Four hundred times a year we need a long, slender shaft that brings a servo's torque from a robot's elbow to its wrist. Positions run from the shaft's rear end. There a rigid coupling of 19 mm bore grips the first 26 mm, with a key 6 mm wide and 20 mm long centred at 13 mm. The shaft then runs inside a rotating tube of 22 mm bore as far as 725 mm, where a ball bearing, 15 mm in bore and 5 mm wide, supports it. A loose sleeve with 12 internal spline teeth of module 1 and a 10.6 mm bore covers it from 738.5 mm, and the next shaft begins at 762 mm. The shaft is pushed in from the rear, through tube and bearing. It bears 9.5 N·m at peak and turns at up to 3,850 rpm.

Whirling decides the diameter. The free span from coupling to bearing is about 701 mm. At 20 mm diameter, gripped at one end and supported at the other, the shaft would whirl near 7,700 rpm. Even with no stiffness from the coupling it would be about 4,950, still above the 3,850 it runs at. The tube's bore allows little more, as 20 mm leaves 1 mm all round.

The rear end is a press fit of 19 mm with a key seat. At the front, a 15 mm journal slides in the bearing, and its shoulder stays 1 mm short of the ring, so heat can lengthen the shaft freely. The spline's tips are 14.6 mm, to pass through that bearing during assembly.

The 10 mm neck for the hob's run-out carries 48 MPa in torsion at peak. Bright bar of quenched and tempered 42CrMo4 bears this easily and needs turning only at its ends.

The model, in OpenSCAD:

```openscad
// J6 shaft. It lies along z with its rear end, from which the brief counts, at z = 71.

$fn = 96;
eps = 0.01;

PRESS = 0.02;  // on the diameter of the seat that is pressed into the coupling
LIGHT_PRESS = 0.011;  // here taken off the diameter of the journal, which slides in its bearing, g6
LEAD_IN = 0.5;

// DIN 6885 A key for the 19 mm shaft
KEY_WIDTH = 6;
KEY_HEIGHT = 6;
KEY_LENGTH = 20;
KEY_SUNK = 3.5;

// Spline
MODULE = 1;
TEETH = 12;
SHIFT = 0.3;
BACKLASH = 0.03;
PRESSURE = 20;
SPLINE_TIP = 14.6;

// Diameters along the shaft, and where each step ends
START = 71;
SEAT = 19 + PRESS;
SEAT_END = 98;
BODY = 20;
BODY_END = 795;
JOURNAL = 15 - LIGHT_PRESS;
JOURNAL_END = 809;
NECK = 10;
SHAFT_SPLINE_AT = [819, 831];
MOTOR_SHAFT = 19;
SHAFT_KEY_AT = 84;


function polar(radius, angle) = radius * [cos(angle), sin(angle)];

// Half the angle, in degrees, that a 20 degree involute tooth takes up at a radius.
function half_tooth(radius) =
    let (
        pitch_radius = MODULE * TEETH / 2,
        roll = acos(min(1, pitch_radius * cos(PRESSURE) / radius)),
        thickness = MODULE * (PI / 2 + 2 * SHIFT * tan(PRESSURE)) - BACKLASH
    )
    (thickness / 2 / pitch_radius + tan(PRESSURE) - tan(roll)) * 180 / PI - PRESSURE + roll;

// Points up one flank of a gap, from low to high modules about the pitch circle.
function flank(side, low = -1.25, high = 1.05, count = 25) = [
    for (k = [0 : count - 1])
        let (r = MODULE * (TEETH / 2 + SHIFT + low + (high - low) * k / (count - 1)))
        polar(r, side * (180 / TEETH - half_tooth(r)))
];


// The stepped piece, with its outer corners chamfered.
module turned() {
    rotate_extrude()
        polygon([
            [0, START],
            [SEAT / 2 - LEAD_IN, START],
            [SEAT / 2, START + LEAD_IN],
            [SEAT / 2, SEAT_END],
            [BODY / 2, SEAT_END],
            [BODY / 2, BODY_END - LEAD_IN],
            [BODY / 2 - LEAD_IN, BODY_END],
            [JOURNAL / 2, BODY_END],
            [JOURNAL / 2, JOURNAL_END - LEAD_IN],
            [JOURNAL / 2 - LEAD_IN, JOURNAL_END],
            [NECK / 2, JOURNAL_END],
            [NECK / 2, SHAFT_SPLINE_AT[0]],
            [SPLINE_TIP / 2 - LEAD_IN, SHAFT_SPLINE_AT[0]],
            [SPLINE_TIP / 2, SHAFT_SPLINE_AT[0] + LEAD_IN],
            [SPLINE_TIP / 2, SHAFT_SPLINE_AT[1] - LEAD_IN],
            [SPLINE_TIP / 2 - LEAD_IN, SHAFT_SPLINE_AT[1]],
            [0, SHAFT_SPLINE_AT[1]]
        ]);
}

// The gaps of the spline; a tooth stands on +x.
module spline_gaps() {
    left = flank(1);
    right = flank(-1);
    last = len(left) - 1;
    translate([0, 0, SHAFT_SPLINE_AT[0] - eps])
        linear_extrude(SHAFT_SPLINE_AT[1] - SHAFT_SPLINE_AT[0] + 2 * eps)
            for (k = [0 : TEETH - 1])
                rotate((k + 0.5) * 360 / TEETH)
                    polygon([
                        each left,
                        [left[last][0] + MODULE, 0],
                        for (i = [last : -1 : 0]) right[i]
                    ]);
}

// On +x of the shaft.
module key_seat() {
    translate([MOTOR_SHAFT / 2 - KEY_SUNK, 0, SHAFT_KEY_AT])
        rotate([90, 0, 90])
            linear_extrude(KEY_HEIGHT)
                hull()
                    for (side = [-1, 1])
                        translate([0, side * (KEY_LENGTH - KEY_WIDTH) / 2])
                            circle(d = KEY_WIDTH);
}


difference() {
    turned();
    key_seat();
    spline_gaps();
}
```
